- Carries the name and ratings on top of a mini servo.
- Datum: centre of a shallow recess in the plastic case, at its rim, z up.
- The recess is 7.0 × 10.8 mm at the rim with 0.8 mm corners. Its sides lean in by 5° to a flat floor at z −0.25.
- Nothing may stand above the rim, where fingers would catch it.
- Handled often, with traces of grease; no mechanical load.
- Applied last, after the servo has passed its test.
- 200,000 a year.

Frequent handling and grease would soon spoil paper, so the label is self-adhesive polyester film, die cut from the roll.

At 6.8 × 10.6 mm it has 0.1 mm of room on each side at the rim and slightly less at the floor, because the recess narrows. That lets it lie flat without riding up the sides. Its 0.7 mm corners follow the recess.

The film is 0.1 mm thick and so lies 0.15 mm below the rim, where a finger is unlikely to lift an edge.

The part in CadQuery (millimetres):

```python
"""Label. Origin: the middle of its underside, which lies on the recess's floor, 0.25 mm below the datum at the rim."""

import cadquery as cq

LABEL_L = 6.8
LABEL_W = 10.6
LABEL_R = 0.7
LABEL_T = 0.1

result = (
    cq.Workplane("XY")
    .rect(LABEL_L, LABEL_W)
    .extrude(LABEL_T)
    .edges("|Z")
    .fillet(LABEL_R)
)
```
